The front wheels of a toy SUV sit on fenders that swing out as a robot's arms, so each wheel needs its own short axle, held in one plastic boss. Take the boss's outer face as datum. The boss is 5.9 mm long, has a 3.2 mm through hole and is open at its inner end. The wheel is pushed on from outside. Its polypropylene hub has a blind 2.46 mm bore, 7.6 mm deep, with a 45° chamfer, 0.3 mm deep, that opens its mouth to 3.06 mm, and should run about 0.3 mm off the boss. The wheels normally idle just above the floor, but a child leaning on the nose can put 25 N on one, 6.5 mm outside the boss. They see dry rooms only, and 400,000 axles are needed a year.

With one boss and one wheel, the simplest axle turns in the boss and is fixed in the wheel. A head on the inner side keeps both in place.

The shank is 3 mm in diameter for 6.3 mm, which is the boss's length plus 0.4 mm of end play. It then steps down to 2.5 mm, which presses into the hub with 0.04 mm of interference. The step is a small cone that seats in the mouth of the bore, so the wheel stops there and cannot be pressed on too far and jam. The whole shank is 13.6 mm long and ends 0.3 mm short of the bore's floor, so the step always seats first.

Polypropylene creeps, so a smooth end with only 0.04 mm of interference loses grip, until a child can pull the wheel off and the pin drops out. The 2.5 mm end therefore has a rolled diamond knurl that raises the crests to 2.65 mm, so that they bite about 0.1 mm into the bore's wall. The knurl starts 1 mm past the step, so that the step still seats and the steel there keeps its full 2.5 mm. It ends about 1 mm short of the tip, and this plain length guides the pin straight into the bore.

At the step, 25 N acts at 6.2 mm and gives 155 N·mm, or 101 MPa in the thinner section. That is easy for low-carbon steel, while a moulded stub of this size would snap. Cold heading makes the head and the step from wire in one run, and the knurl is rolled on afterwards.

CAD program (CadQuery, mm):

```python
"""Medium pin. z = 0 is under the head, and the shank points to -z; the boss's outer face lies at z = -6."""

import cadquery as cq

LEAD = 0.3  # the chamfer at the pin's tip, and at the mouth of the hub's bore, on which the step seats
PIN_D = 3
END_D = 2.5
PIN_HEAD_D, PIN_HEAD_H = 4.6, 1.2
KNURL_D, KNURL_COUNT = 2.65, 12  # over the crests of the pressed end's knurl, and the crests in each row
KNURL_ROWS = [7.9 + 0.6 * k for k in range(8)]  # the rows' middles, from the head
PIN_STEPS = {  # each step's diameter and its end, from the head
    "short": [(PIN_D, 3.3), (END_D, 6.2)], "hinge": [(PIN_D, 3.8), (END_D, 9)], "medium": [(PIN_D, 6.3), (END_D, 13.6)], "long": [(PIN_D, 28.3), (END_D, 31.3)],
    "roof": [(PIN_D, 3.3), (END_D, 48)], "rear axle": [(END_D, 90)], "drive axle": [(PIN_D, 15.5), (END_D, 27.9), (2, 33)]}


def turn(profile):
    """Revolves an outline (radius, z) about z."""
    return cq.Workplane("XZ").polyline(profile).close().revolve(360, (0, 0), (0, 1))


def shank_outline(kind):
    """From under the head to the tip; each step is a cone, which seats in its hole's lead-in."""
    steps = PIN_STEPS[kind]
    r, length = steps[-1][0] / 2, steps[-1][1]
    cones = [p for (d, end), (following, _) in zip(steps, steps[1:]) for p in ((d / 2, -end), (following / 2, -end - (d - following) / 2))]
    return [(steps[0][0] / 2, 0), *cones, (r, LEAD - length), (r - LEAD, -length), (0, -length)]


def pin_outline(kind):
    head = PIN_HEAD_D / 2
    return [(0, PIN_HEAD_H), (head - 0.3, PIN_HEAD_H), (head, PIN_HEAD_H - 0.3), (head, 0), *shank_outline(kind)]


def knurl():
    """The crests of the rolled diamond knurl, each row turned by half a pitch; the shallow grooves between them are left out."""
    # radius, half width and half length of a crest's foot and top
    (foot, u, v), (top, top_u, top_v) = ((END_D / 2 - 0.05, 0.27, 0.5), (KNURL_D / 2, 0.08, 0.15))
    crest = (
        cq.Workplane("YZ", origin=(foot, 0, 0))
        .polyline([(-u, 0), (0, -v), (u, 0), (0, v)]).close()
        .workplane(offset=top - foot)
        .polyline([(-top_u, 0), (0, -top_v), (top_u, 0), (0, top_v)]).close()
        .loft(ruled=True)
        .val()
    )
    return cq.Workplane().newObject([
        crest.moved(cq.Location((0, 0, -at), (0, 0, 1), 360 / KNURL_COUNT * (k + row % 2 / 2 + 0.25)))
        for row, at in enumerate(KNURL_ROWS) for k in range(KNURL_COUNT)
    ])


kind = "medium"

result = turn(pin_outline(kind)).union(knurl())
```
